Closing the top of a drone's slide-in battery case for good, this cover keeps a soft pouch cell from being pierced or pulled out. Heights are from the floor and y runs to the nose from the middle of the drone: the case's rim is at 23.5 mm, the cell ends at 22.45, and a deck at 24.8 passes over the case each time it slides in. The ABS case is 19.1 mm wide with 0.95 mm walls, has a nose at y = 16.5 with corners cut 1.1 across by 1.9 along, and a rounded tail at y = −42.3; a 7 mm wide connector fills the middle of the nose up to the rim. A cross wall ahead of the tail, from y = −36.35 to −35.34, also rises to the rim. We need 200,000 a year.

The cover is moulded in ABS, the same as the case, so the two can be welded ultrasonically. No screw or clip then gives access to the cell. Flat on flat, such a weld can't be trusted to hold, so the underside has an energy director: a ridge 0.25 mm high and 0.5 mm wide at its foot, along the middle of the case's outer wall and broken off at the connector. Its melt spreads to a film of under 0.07 mm, which the gap under the deck can spare.

It is a flat plate 1.1 mm thick with the case's own outline. Its top lies at 24.6 mm, or up to 24.67 with the weld's film under the plate, which leaves at least 0.13 mm under the deck and 1.05 mm over the cell for swelling and for the tape under it. The upper edge is chamfered 0.4 mm, so it does not catch on the way in.

Four tongues, 1.2 mm deep, locate it before welding: two in the corners of the nose, on either side of the connector, and two near the tail. They stand 0.08 mm inside the case's walls and taper by 3°, so the plate drops in easily. They hold it sideways, and the nose pair keeps it from going forward. The tail pair stands 0.08 mm ahead of the cross wall and keeps it from going aft; behind that wall it would let the plate slip about 1.2 mm, more than the case's wall is thick. The underside is otherwise flat and gives the mould a plain parting.

CAD program (build123d, mm):

```python
"""Battery lid."""

from build123d import *

DRAFT = 1  # degrees
ABS_WALL = 0.95
PACK_X = 9.55
PACK_TOP = 24.6
PACK_FRONT = 16.5
PACK_END = -36.2
PACK_RIM = PACK_TOP - 1.1
PACK_FILLET = 0.5
PACK_TAIL = -42.4
PACK_LEAD = (1.1, 1.9)
JACK_W = 7
RIDGE_H, RIDGE_LEAN = 0.25, 44  # the flanks' lean, in degrees, makes the ridge 0.5 wide at its foot


def outline(points, plane=Plane.XY):
    """A polygon; a third number rounds that corner."""
    if sum(a[0] * b[1] - a[1] * b[0] for a, b in zip(points, [*points[1:], points[0]])) < 0:
        points = points[::-1]
    with BuildSketch(plane) as sketch:
        Polygon(*[p[:2] for p in points], align=None)
        for p in points:
            if len(p) > 2:
                fillet(sketch.vertices().sort_by_distance((*p[:2], 0))[0], p[2])
    return sketch.sketch


def whole(half):
    """The corners of a symmetric outline from those of its right half."""
    return [*half, *[(-p[0], *p[1:]) for p in reversed(half) if p[0]]]


def oblong(x0, x1, y0, y1, *corner):
    return [(x0, y0, *corner), (x1, y0, *corner), (x1, y1, *corner), (x0, y1, *corner)]


def post(points, z0, z1, lean=DRAFT):
    """An outline at z0, drawn up or down to z1 and narrowing by the draft."""
    with BuildPart() as prism:
        extrude(outline(points, Plane.XY.offset(z0)), amount=z1 - z0)
        if lean:
            draft(prism.faces().filter_by(lambda f: abs(f.normal_at().Z) < 0.5), Plane((0, 0, z0), z_dir=(0, 0, z1 - z0)), lean)
    return prism.part.solid()


def pair(*shapes):
    """Features of the right side together with their mirror images."""
    return [s for shape in shapes for s in (shape, shape.mirror(Plane.YZ))]


def pack_tail(grow=0):
    return [(PACK_X + grow, PACK_TAIL + 1.7 - grow, 2.6 + grow), (0, PACK_TAIL - 0.3 - grow, 20)]


def pack_nose(grow=0):
    (side, back), lean = PACK_LEAD, 0.4 * grow
    return [(PACK_X - side + lean, PACK_FRONT + grow), (PACK_X + grow, PACK_FRONT - back + lean)]


rim, inner = PACK_RIM, PACK_X - ABS_WALL - 0.08
with BuildPart() as lid:
    extrude(outline(whole([*pack_nose(), *pack_tail()]), Plane.XY.offset(rim)), amount=PACK_TOP - rim)
    chamfer(lid.edges().group_by(Axis.Z)[-1], 0.4)
    # Tongues that locate it in the tray's nose and ahead of its cross wall
    (corner, nose), (_, flank) = pack_nose(-ABS_WALL - 0.08)
    add(pair(post([(JACK_W / 2 + 1.5, nose), (corner - 0.05, nose), (inner, flank - 0.1), (inner - 1.2, flank - 0.1), (inner - 1.6, nose - 1.2), (JACK_W / 2 + 1.5, nose - 1.2)], rim, rim - 1.2, 3),
             post(oblong(inner - 1.2, inner, PACK_END + 0.94, PACK_END + 2.64, PACK_FILLET), rim, rim - 1.2, 3)))
    # Energy director along the middle of the tray's wall, broken off at the jack; it melts in the weld
    crest, end = rim - RIDGE_H, JACK_W / 2 + 0.5
    loop = lambda grow: whole([*pack_nose(grow - ABS_WALL / 2), *pack_tail(grow - ABS_WALL / 2)])
    add(post(loop(0.01), crest, rim, -RIDGE_LEAN).cut(
        post(loop(-0.01), crest, rim, RIDGE_LEAN), post(oblong(-end, end, nose, PACK_FRONT), crest - 1, rim + 1, 0)).solid())

result = lid.part
```
